This gear links two stages in a toy's gearbox and slows the drive 3.6:1 on each side. Positions run along its shaft from the gearbox's mid-plane, mm.

- Shaft: fixed, steel, 2 mm. End faces of the housing at -3.55 and 7.65.
- Driven by a PA6 pinion: 10 teeth, shift +0.25, lying from 3.9 to 7.6.
- Drives a PA6 wheel: 36 teeth, shift -0.25, from -2.6 to 0.4. When the overload clutch slips, this wheel moves 0.6 toward the negative side and must stay in mesh.
- Both meshes: module 0.5, 20°, 11.45 between centres.
- The driven wheel's axle also carries clutch parts, up to 4.5 in radius, as far as 4.3. Beyond that it is a bare hexagon with corners at 1.73 radius.
- Load: 100 mNm at the driven wheel, both directions.
- Greased; 100,000 a year.

Two 3.6:1 steps with these mates call for a 36-tooth wheel and a 10-tooth pinion in one piece. Injection-moulded acetal suits both nylon mates and turns directly on the steel shaft, in a 2.1 mm bore.

The wheel lies from 5 to 7.5. There it is inside the driving pinion's width and 0.7 mm clear of the clutch parts. Its 9.4 mm tip radius passes the hexagon's corners with about 0.3 mm to spare.

The pinion runs from -3.4 to 2.2. A slipping clutch shifts the driven wheel to -3.2, so the full tooth width stays engaged.

At 100 mNm the pinion's teeth carry 100 / 9 = 11 N. The +0.25 shift thickens their feet, and 0.95 mm of plastic remains between root and bore. A 6.5 mm barrel joins pinion to wheel. End play is 0.15 mm on each side.

The model, in build123d:

```python
"""Middle gear."""

import math
from build123d import *

DRAFT = 0.7  # degrees, where post() is given no other
SIDES = (-1, 1)
MODULE = 0.5
PRESSURE = 20
SHIFT = 0.25
ADDENDUM = 1
BACKLASH = 0.1
PINION_TEETH = 10
WHEEL_TEETH = 36
GEAR_BORE = 2.1
MIDDLE_Y, BARREL_D = (-3.4, 2.2, 5, 7.5), 6.5  # pinion from and to, wheel from and to


def post(x, y, root, tip, d, draft=DRAFT, on=Plane.XY):
    """A boss or a core pin along Z that is d across at its tip."""
    high, foot = abs(tip - root), Plane((x, y, root), x_dir=(0.6, 0.8, 0), z_dir=(0, 0, tip - root))
    if not draft:
        return on * Solid.make_cylinder(d / 2, high, foot)
    return on * Solid.make_cone(d / 2 + high * math.tan(math.radians(draft)), d / 2, high, foot)


def involute(angle):
    return math.tan(angle) - angle


def half_tooth(teeth, shift, radius):
    """Half the angle that a tooth takes at a radius."""
    pressure = math.radians(PRESSURE)
    base = MODULE * teeth / 2 * math.cos(pressure)
    pitch_half = (math.pi / 2 + 2 * shift * math.tan(pressure) - BACKLASH / 2 / MODULE) / teeth
    return pitch_half + involute(pressure) - involute(math.acos(min(base / radius, 1)))


def gear_face(teeth, shift, addendum):
    """An involute gear's outline with one tooth on +X."""
    pitch = MODULE * teeth / 2
    root, tip = pitch + MODULE * (shift - addendum - 0.25), pitch + MODULE * (shift + addendum)
    start = max(root, pitch * math.cos(math.radians(PRESSURE)))
    radii, edges = (start, (start + tip) / 2, tip), []
    for k in range(teeth):
        spot = lambda r, side, n=k: Vector(r, 0).rotate(Axis.Z, math.degrees(2 * math.pi * n / teeth + side * half_tooth(teeth, shift, r)))
        edges += [Edge.make_three_point_arc(*(spot(r, side) for r in radii)) for side in SIDES]
        edges += [Edge.make_line(spot(tip, -1), spot(tip, 1)), Edge.make_line(spot(root, 1), spot(root, -1, k + 1))]
        edges += [Edge.make_line(spot(root, side), spot(start, side)) for side in SIDES if start > root]
    return Face(Wire(edges))


def spur(teeth, shift, z0, z1, addendum=ADDENDUM):
    return Solid.extrude(Pos(0, 0, z0) * gear_face(teeth, shift, addendum), (0, 0, z1 - z0))


pinion_from, pinion_to, wheel_from, wheel_to = MIDDLE_Y
with BuildPart() as part:
    add([spur(PINION_TEETH, SHIFT, pinion_from, pinion_to), post(0, 0, wheel_from, pinion_to, BARREL_D, 1), spur(WHEEL_TEETH, -SHIFT, wheel_from, wheel_to)])
    add(post(0, 0, -10, 10, GEAR_BORE, 0), mode=Mode.SUBTRACT)

result = part.part
```
